A toy kitten's muzzle is also its sound button: pressed anywhere by a small finger, it must slide 1.8 mm straight back without cocking. Measured from the mouth of the front guide, on the button's axis, that guide is a bush, 17 mm across, with a bore tapering from 13.7 to 13.5 mm over 11.6 mm, and a second bore of 8.9 mm lies 35.3 to 37.5 mm back. A 10.6 mm coil spring bears on a fixed seat at 35.3 mm and needs a moving seat at 23.3 mm; a switch stem waits at 37.7 mm, closes after 1.2 mm and bottoms at 2.5 mm. The head's window is 49.6 mm wide, open below, with its top 15.5 mm above the axis and upper corners of 10 mm radius. Two fixed catches, 24.9 mm to either side, have their rear faces at 5 mm and must hold against a 90 N pull. They stand from 9.3 mm below the axis to 3 mm above it, on plates 27.5 mm to either side. Paws swing past outside a 29.2 mm radius about a cross axis 10 mm back and 7 mm up. Their fixed bearings, 16.4 mm across, lie on that axis from 20.8 mm outward, and a fixed wall stands behind the chin, 10 mm back. 100,000 a year.

Pressing a corner tries to tilt the button, so the guide length matters most. I use both bores, 37.5 mm from end to end, with a plunger of 13 mm that steps down to 8.6 mm. The step is the spring's seat. Running play is about 0.25 mm.

It is one ABS injection moulding with a 2 mm skin. A solid plunger would sink and mark the face, so it is a cross with 0.8 mm arms at the tip, thickening with the draft. A cross alone is not enough: arms of 1.1 mm with 0.6° a side would be 2 mm thick where they meet a 1.6 mm skin, and would still show on the face. So the arms have only 0.25° a side, which needs polished steel, and the skin is thicker than strength asks; they meet it at 1.2 mm, 60% of its thickness. The arms run out to the walls as ribs. They land on the front guide after 1.8 mm, which is 0.7 mm before the switch bottoms.

Two tabs, 2.2 mm thick and 4.8 mm high, sit behind the catches. At 45 N each and a lever of about 1.5 mm, they see some 17 MPa. The face is domed and its edge rounded by 6.5 mm, which keeps the chin inside the paws' sweep. The rear rim is stepped, deeper at the chin than at the top.

The part in CadQuery (millimetres):

```python
"""Muzzle. y runs back and z up; the front guide's mouth lies at y = -38.5 and the button's axis at x = 0, z = 43."""

import math
import cadquery as cq

DRAFT = 0.6
WALL = 2
BUTTON_Z, STROKE = 43, 1.8  # the muzzle is the sound button
MUZZLE_X, CHIN_Z, MUZZLE_TOP, MUZZLE_CORNER = 24.4, 24.1, 58.1, 10
NOSE_Y, NOSE_WIDE_RADIUS, NOSE_HIGH_RADIUS, MUZZLE_EDGE = -47.8, 160, 44, 6.5
CHIN_BACK, MUZZLE_BACK, MUZZLE_STEP = -31.3, -39.4, (39.5, 44)  # its stepped rim, 0.8 and more clear of the paws' bearings and the wall behind at the end of the stroke
STOP_X, STOP_Z, STOP_T = 27, 34.5, 2.2  # two tabs behind the fixed catches keep it in
PLUNGER_D = 13
PLUNGER_END_D = 8.6
PLUNGER_ARM, ARM_DRAFT = 0.8, 0.25  # on polished steel; the arms meet the skin at 60% of its thickness, so that they don't mark the face
PLUNGER_TIP = -0.8
BUSH_Y = -38.5
SPRING_FRONT = -15.2


def tan(degrees):
    return math.tan(math.radians(degrees))


def at_y(y, z=0):
    """Lengths from this plane run toward the face."""
    return cq.Workplane("XZ", origin=(0, y, z))


def muzzle_skin(inset=0):
    outline = (
        cq.Sketch()
        .rect(2 * (MUZZLE_X - inset), MUZZLE_TOP - CHIN_Z - 2 * inset)
        .vertices()
        .fillet(MUZZLE_CORNER - inset)
    )
    nose = cq.Solid.makeTorus(
        NOSE_WIDE_RADIUS - NOSE_HIGH_RADIUS,
        NOSE_HIGH_RADIUS - inset,
        cq.Vector(0, NOSE_Y + NOSE_WIDE_RADIUS, BUTTON_Z),
        cq.Vector(0, 0, 1),
    )
    return (
        at_y(CHIN_BACK + 1, (CHIN_Z + MUZZLE_TOP) / 2)
        .placeSketch(outline)
        .extrude(22, taper=DRAFT)
        .intersect(cq.Workplane(obj=nose))
        .faces("%TORUS")
        .edges()
        .filter(lambda e: abs(e.Center().x) > 1 or abs(e.Center().z - BUTTON_Z) > 1)
        .fillet(MUZZLE_EDGE - inset)
    )


def behind_muzzle():
    """All that lies behind the muzzle's stepped rim."""
    return (
        cq.Workplane("YZ")
        .polyline([(CHIN_BACK, -50), (50, -50), (50, 150), (MUZZLE_BACK, 150), (MUZZLE_BACK, MUZZLE_STEP[1]), (CHIN_BACK, MUZZLE_STEP[0])])
        .close()
        .extrude(100, both=True)
    )


# The plunger's arms run out to the walls as ribs, which land on the bush at the end of the stroke
ribs = muzzle_skin(WALL / 2).intersect(at_y(BUSH_Y - STROKE, BUTTON_Z).rect(100, 100).extrude(50))

# A cross-shaped plunger that runs in two bearings, with a step for the spring
plunger = ribs
for d, end in ((PLUNGER_END_D, PLUNGER_TIP), (PLUNGER_D, SPRING_FRONT)):
    length = end - BUSH_Y + STROKE
    peg = (
        cq.Workplane("XY", origin=(0, 0, BUTTON_Z))
        .polyline([
            (0, end),
            (d / 2 - 0.5, end),
            (d / 2, end - 0.5),
            (d / 2 + length * tan(DRAFT), end - 0.5 - length),
            (0, end - 0.5 - length),
        ])
        .close()
        .revolve(360, (0, 0, 0), (0, 1, 0))
    )
    plunger = plunger.union(peg)

arm_root = PLUNGER_ARM / 2 + (PLUNGER_TIP - NOSE_Y) * tan(ARM_DRAFT)
arm = (
    cq.Workplane("YZ", origin=(0, 0, BUTTON_Z))
    .polyline([
        (PLUNGER_TIP, -PLUNGER_ARM / 2),
        (PLUNGER_TIP, PLUNGER_ARM / 2),
        (NOSE_Y, arm_root),
        (NOSE_Y, -arm_root),
    ])
    .close()
    .extrude(MUZZLE_X, both=True)
)
cross = arm.union(arm.rotate((0, 0, BUTTON_Z), (0, 1, BUTTON_Z), 90))
plunger = plunger.intersect(cross)

stop_top = MUZZLE_STEP[0] - 0.2
stops = (
    at_y(CHIN_BACK, (STOP_Z + stop_top) / 2)
    .pushPoints([(side * (MUZZLE_X - 1 + STOP_X) / 2, 0) for side in (1, -1)])
    .rect(STOP_X - MUZZLE_X + 1, stop_top - STOP_Z)
    .extrude(STOP_T, taper=DRAFT)
)

muzzle = (
    muzzle_skin()
    .cut(muzzle_skin(WALL))
    .cut(behind_muzzle())
    .union(stops)
    .union(plunger)
)

result = muzzle
```
